- Drives the crown wheel of an axle in a model buggy; two per car, 6,000 a year.
- All distances run along the pinion's axis from the point where it crosses the crown wheel's, at 90°.
- Crown wheel: 43 teeth, module 1, face 5.5 mm. The ratio should be about 3.3 : 1.
- Two ball bearings, 8 × 16 × 5 mm, at 23 to 28 and 29 to 34. Their inner rings are 10.6 mm across outside.
- A drive cup with an 8 mm bore slides on from 34.2 and is held by an M3 set screw at 37.3. A joint's ball starts at 40.7.
- Torque: up to 0.95 N·m, at about 8,000 rpm.
- Greased, with some dust.

Thirteen teeth against 43 give 3.31 : 1. Gear and shaft are one piece, because a separate gear this small would leave little metal round an 8 mm bore.

At the middle of the face the pitch radius is 5.7 mm, so 0.95 N·m puts about 165 N on the teeth. I use 16MnCr5, metal injection moulded and case hardened, and then grind the shaft to 8 mm for the bearings. A 3 mm hole runs right through and keeps the shaft's wall to 2.5 mm, which suits moulding.

A 10 mm collar, 0.4 mm long, stands between teeth and bearing. It touches only the inner ring, so nothing rubs on the part that stands still.

The shaft ends at 40.3, just short of the joint's ball. From 34.8 to the end it has a flat 0.7 mm deep. The set screw bears there, so the cup can't slip round, and a burr from the screw can't jam the cup.

The part in FreeCAD (millimetres):

```python
"""Pinion."""

from math import acos, atan2, cos, degrees, hypot, pi, radians, sin, tan
import FreeCAD as App
import Part
from FreeCAD import Vector

BACKLASH = 0.14
PINION_TEETH = 13
CROWN_TEETH = 43
PINION_BEARINGS = (23, 29)
SET_SCREW_Z = 37.3


def tooth_gap(plane, teeth, module):
    """The gap between two involute teeth, about +x, with the pitch point at the plane's origin."""
    pitch, pressure = module * teeth / 2, radians(20)
    base, flank = pitch * cos(pressure), []
    for r in (pitch + k * module for k in (-1.25, -0.6, 0, 0.6, 1.2)):
        roll = acos(min(base / r, 1))
        angle = (pi / 2 + BACKLASH / module) / teeth - tan(pressure) + pressure + tan(roll) - roll
        flank.append((r * cos(angle) - pitch, r * sin(angle)))
    other = [(x, -y) for x, y in reversed(flank)]
    flank = [plane.multVec(Vector(x, y, 0)) for x, y in flank]
    other = [plane.multVec(Vector(x, y, 0)) for x, y in other]
    flank_curve, other_curve = Part.BSplineCurve(), Part.BSplineCurve()
    flank_curve.interpolate(flank)
    other_curve.interpolate(other)
    return Part.Wire([
        flank_curve.toShape(),
        Part.LineSegment(flank[-1], other[0]).toShape(),
        other_curve.toShape(),
        Part.LineSegment(other[-1], flank[0]).toShape(),
    ])


def bevel_gear(teeth, mate, module, face, back):
    """A straight bevel gear on +z, with its apex at the origin."""
    cone, r, z = atan2(teeth, mate), module * teeth / 2, module * mate / 2
    toe = 1 - face / hypot(r, z)
    tip, root = [(r + k * module * cos(cone), z - k * module * sin(cone)) for k in (0.9, -1.25)]
    profile = Part.makePolygon([
        Vector(0, 0, toe * root[1]),
        Vector(toe * root[0], 0, toe * root[1]),
        Vector(toe * tip[0], 0, toe * tip[1]),
        Vector(tip[0], 0, tip[1]),
        Vector(tip[0], 0, back),
        Vector(0, 0, back),
        Vector(0, 0, toe * root[1]),
    ])
    gear = Part.Face(profile).revolve(Vector(0, 0, 0), Vector(0, 0, 1), 360)
    heel_plane = App.Placement(Vector(r, 0, z), App.Rotation(Vector(0, 1, 0), degrees(cone)))
    heel = tooth_gap(heel_plane, teeth / cos(cone), module)
    gap = Part.makeLoft([heel.scaled(k) for k in (toe - 0.1, 1.3)], True, True)
    for i in range(teeth):
        gear = gear.cut(gap.rotated(Vector(0, 0, 0), Vector(0, 0, 1), i * 360 / teeth))
    return gear


gear = bevel_gear(PINION_TEETH, CROWN_TEETH, 1, 5.5, PINION_BEARINGS[0] - 0.4)

shoulder = Part.makeCylinder(10 / 2, 0.4, Vector(0, 0, PINION_BEARINGS[0] - 0.4))
shaft = Part.makeCylinder(8 / 2, SET_SCREW_Z + 3 - PINION_BEARINGS[0], Vector(0, 0, PINION_BEARINGS[0]))
gear = gear.fuse(shoulder.fuse(shaft))

# flat for the set screw
flat = Part.makeBox(8, 1.7, 45 - (SET_SCREW_Z - 2.5), Vector(-4, 3.3, SET_SCREW_Z - 2.5))
bore = Part.makeCylinder(3 / 2, 45)

result = gear.cut(flat).cut(bore)
Part.show(result)
```
